This piece closes the belly beside a robot vacuum's drive wheel and carries its swinging gearbox. One design serves both sides: 200,000 a year.

Datum: mid-plane x 0, y rearward, floor z 0, in mm. The opening is x ±16, y 4.5 to 92.3, in a chassis floor from z 16 to 18. On the tyre's side it runs into the tyre's slot as far as y 69, so there is no floor beside it there. Two ledges overhang its rear edge at x ±11, z 18.25. An ST2.9 screw comes up at y 1.3 through a seat at z 20.6.

The gearbox is 16 wide. Its 2.85 pivot pin lies at y 70.5, z 22, with 24.3 between its head and its clip. The axle, at y 36, z 31, must stop 6 lower, on 10.4 bosses reaching x ±13.2. Its round nose, radius 20.7, dips through. A spring hooks on at y 10.5, below z 23.

The tyre starts at x 18; screen it up to z 40. It pushes up 5.7 N at x 25.8. A shell rib waits at x 14.35, y 63, z 40.2.

The overhung wheel decides the shape: 5.7 N × 25.8 mm twists the plate by 0.15 N m. A tongue on each side, at y 75 to 81, lies on the chassis floor, and the outer screen wall meets the shell's rib. Together they take the twist.

The plate is ABS, injection moulded, 31.4 × 87.2 mm, with walls and tongues on both flanks, so one mould serves left and right. The rear edge hooks under the ledges, a third tongue lies on the floor there, and an ear at the front takes the single screw.

Two 3.5 mm lugs hold the pivot pin, with 0.5 mm between each and the gearbox. The window runs from y 14.6 to 55.3, because the dropped nose needs about 39 mm at the plate's upper face. Ribs beside it end in saddles at z 19.7, where the bosses land after 6 mm. Slots in the screen walls let the axle in from above. Side pins in the mould core the holes for the pivot and the spring.

The part in CadQuery (millimetres):

```python
"""Wheel plate."""

import math
import cadquery as cq

WALL, THIN = 2, 1.6  # shells; inner mouldings
DRAFT = 1
RIB_DRAFT = 0.6
BIG_PILOT = 2.3
BIG_BOSS = 6
BELLY, SEAM = 16, 42  # heights of the underside and of the chassis's rim
FLOOR = BELLY + WALL
WHEEL_D = 62
WHEEL_SLOT = (92, 111, 114.5, 1.5, 69)  # inner edge, outer edge at the ends and in the middle, front, rear
WHEEL_HOUSING = (0.6, 1.7)  # from the slot's edge to both faces of the wall round each tyre
MODULE_X, AXLE = 76.5, (36, WHEEL_D / 2)
PLATE_HALF = 15.7
PLATE_Y = (4.8, 92)
PLATE_SCREW_Y = 1.3
EAR_TOP = 20.6
PLATE_LAP, PLATE_REACH, PLATE_SEAT, SIDE_TONGUE_Y = 1.4, 2.4, FLOOR + 0.05, (75, 81)  # the plate's tongues: on it, past its edge, their underside; where those at its sides lie
PLATE_TOP = SEAM - WALL
PLATE_PAD, CRADLE_R, CRADLE_RIBS = (9, 7.5, 90.5, 1.5), 18.3, (9.2, 14.1)
NOSE_WINDOW = (14.6, 55.3)  # long enough for the gearbox's nose to drop through
CASE_HALF = 8
PIVOT = (70.5, 22)
PIVOT_D = 2.85
PIVOT_SPAN = 24
DROP = 10
BUSH_BOSS = (10.4, 13.2)
PINION = (0.5, 12)
WHEEL_STAGES = [(*PINION, 50), (0.6, 12, 48), (0.8, 12, 44)]  # module, pinion, wheel: 61 to 1
STAGE_ANGLES = (136, 25, 14)  # from each wheel toward its pinion
SPRING_Y, SPRING_ENDS, SPRING, HOOK_HOLE, HOOK_BAR = 10.5, (23, 61.5), (6, 0.5), 2.4, 1.2  # the lugs' faces; outside, wire


def polar(radius, angle, centre=(0, 0)):
    return (centre[0] + radius * math.cos(math.radians(angle)), centre[1] + radius * math.sin(math.radians(angle)))


def heading(a, b):
    return math.degrees(math.atan2(b[1] - a[1], b[0] - a[0]))


def spacing(stage):
    return stage[0] * (stage[1] + stage[2]) / 2


def dropped(at):
    """Where a place (y, z) in the gearbox lies when the wheel hangs on its lower stop."""
    return polar(math.dist(PIVOT, at), heading(PIVOT, at) + DROP, PIVOT)


SHAFT_2 = polar(spacing(WHEEL_STAGES[2]), STAGE_ANGLES[2], AXLE)


def both(solid):
    """The solid on the left side and on the right."""
    return solid.mirror("YZ", union=True)


def prism(x0, x1, y0, y1, z0, z1, r=0, taper=0):
    """A rectangle extruded from height z0 to z1; it narrows by the taper as it goes."""
    sketch = cq.Sketch().rect(x1 - x0, y1 - y0)
    if r:
        sketch = sketch.vertices().fillet(r)
    return cq.Workplane("XY", origin=((x0 + x1) / 2, (y0 + y1) / 2, z0)).placeSketch(sketch).extrude(z1 - z0, taper=taper)


def flare(top, root):
    """How far the draft moves a wall out between its free end and its root."""
    return (top - root) * math.tan(math.radians(RIB_DRAFT))


def boss(x0, x1, y0, y1, top, root):
    """A boss or rib that has the given size at its free end."""
    spread = flare(top, root)
    return prism(x0 - spread, x1 + spread, y0 - spread, y1 + spread, root, top, taper=RIB_DRAFT)


def along_x(points, x0, x1):
    """Extrudes a side view (y, z)."""
    return cq.Workplane("YZ", origin=(x0, 0, 0)).polyline(points).close().extrude(x1 - x0)


def bulge(radius, x0, x1):
    """The part of a disc round the axle that lies under the plate."""
    y, z = AXLE
    chord = math.sqrt(radius**2 - (z - BELLY) ** 2)
    return (
        cq.Workplane("YZ", origin=(x0, 0, 0))
        .moveTo(y - chord, BELLY)
        .threePointArc((y, z - radius), (y + chord, BELLY))
        .close()
        .extrude(x1 - x0)
    )


half, y0, y1, depth = PLATE_PAD
plate = (
    prism(-PLATE_HALF, PLATE_HALF, *PLATE_Y, BELLY, FLOOR, r=2)
    .union(prism(-half - 0.3, half + 0.3, y0, y1, BELLY, BELLY - depth, r=2, taper=20))
    .cut(prism(-half + 1.6, half - 1.6, y0 + 2, y1 - 2, FLOOR, FLOOR - depth, r=1, taper=20))
)

# Round bulges under the plate, centred on the axle, on both sides of the gearbox's nose; they stiffen the strips beside the window, where saddles and slots cut down the ribs and walls above
for x in CRADLE_RIBS:
    plate = plate.union(both(bulge(CRADLE_R, x, x + 1.3)))
plate = plate.union(both(bulge(CRADLE_R - 2.25, CRADLE_RIBS[0] + 1, CRADLE_RIBS[1] + 0.5)))

# Ribs with the saddles that end the wheel's drop, lugs for the pivot and the spring, the tongues at the rear and the ear at the front
y, z = dropped(AXLE)
seat = z - BUSH_BOSS[0] / 2
ribs = both(boss(CASE_HALF + 2.3, CASE_HALF + 3.6, SPRING_Y + 3, PIVOT[0] - 3, PIVOT[1] + 1, BELLY + 1)).cut(
    along_x([(y - 3, seat), (y + 3, seat), (y + 8, seat + 4), (y - 8, seat + 4)], -PLATE_HALF, PLATE_HALF)
)
pivot_lugs = both(boss(CASE_HALF + 0.5, PIVOT_SPAN / 2, PIVOT[0] - 4, PIVOT[0] + 4, PIVOT[1] + 4, BELLY + 1))
spring_lug = boss(-1.2, 1.2, SPRING_Y - SPRING[0] / 2, SPRING_Y + SPRING[0] / 2, SPRING_ENDS[0], BELLY)
plate = plate.union(ribs).union(pivot_lugs).union(spring_lug)

# walls with a slot for the hub; on either side of the robot, one of them closes the wheel's housing
outer, inner = [WHEEL_SLOT[0] - MODULE_X - t for t in WHEEL_HOUSING]
hub_y = (y + AXLE[0]) / 2
spread = flare(SEAM, FLOOR + 1)
walls = both(boss(inner, outer, PLATE_Y[0] + 1.2, PIVOT[0] - 5, PLATE_TOP, BELLY + 1)).cut(
    along_x(
        [
            (hub_y - 5.5, FLOOR + 1),
            (hub_y + 5.5, FLOOR + 1),
            (hub_y + 5.5 + spread, SEAM),
            (hub_y - 5.5 - spread, SEAM),
        ],
        -PLATE_HALF - 1,
        PLATE_HALF + 1,
    )
)
plate = plate.union(walls)

# The tongues lie on the chassis's floor: one at the rear, and one on each side, which keeps the plate from twisting
for reach, z0, z1 in ((0, FLOOR, FLOOR + 1), (PLATE_REACH, PLATE_SEAT, FLOOR + THIN)):
    plate = plate.union(prism(-7, 7, PLATE_Y[1] - PLATE_LAP, PLATE_Y[1] + reach, z0, z1))
    plate = plate.union(both(prism(PLATE_HALF - PLATE_LAP, PLATE_HALF + reach, *SIDE_TONGUE_Y, z0, z1)))

# The ear that lies on the chassis, over the plate's screw
ear = prism(-4, 4, PLATE_SCREW_Y - 3.8, PLATE_Y[0] + 2.8, FLOOR, EAR_TOP + WALL, r=1, taper=DRAFT).cut(
    along_x([(-5, FLOOR), (PLATE_Y[0], FLOOR), (PLATE_Y[0] - 0.05, EAR_TOP), (-5, EAR_TOP)], -5, 5)
)
screw_boss = (
    cq.Workplane("XY", origin=(0, PLATE_SCREW_Y, EAR_TOP + 1))
    .circle(BIG_BOSS / 2 + flare(EAR_TOP + 8, EAR_TOP + 1))
    .extrude(7, taper=RIB_DRAFT)
)
plate = plate.union(ear).union(screw_boss)

# The window for the gearbox's nose, and room for its second shaft
shaft_y = dropped(SHAFT_2)[0]
plate = (
    plate.cut(prism(-CASE_HALF - 0.6, CASE_HALF + 0.6, *NOSE_WINDOW, 10, FLOOR + 1))
    .cut(prism(-CRADLE_RIBS[0], CRADLE_RIBS[0], *NOSE_WINDOW, 10, BELLY))
    .cut(prism(-CASE_HALF - 0.4, CASE_HALF + 0.4, shaft_y - 8, shaft_y + 8, FLOOR - depth, FLOOR + 1))
)

# Holes for the pivot pin and the spring's hook
plate_holes = (
    cq.Workplane("YZ", origin=(-PLATE_HALF, 0, 0))
    .moveTo(*PIVOT)
    .circle((PIVOT_D + 0.15) / 2)
    .moveTo(SPRING_Y, SPRING_ENDS[0] - HOOK_BAR - HOOK_HOLE / 2)
    .circle(HOOK_HOLE / 2)
    .extrude(PLATE_HALF + PIVOT_SPAN / 2 + 1)
)

# Cored hole for a thread-forming screw
pilot = (
    cq.Workplane("XY", origin=(0, PLATE_SCREW_Y, EAR_TOP + 8))
    .circle((BIG_PILOT + 0.1) / 2)
    .extrude(-8, taper=RIB_DRAFT)
)

result = plate.cut(plate_holes).cut(pilot)
```
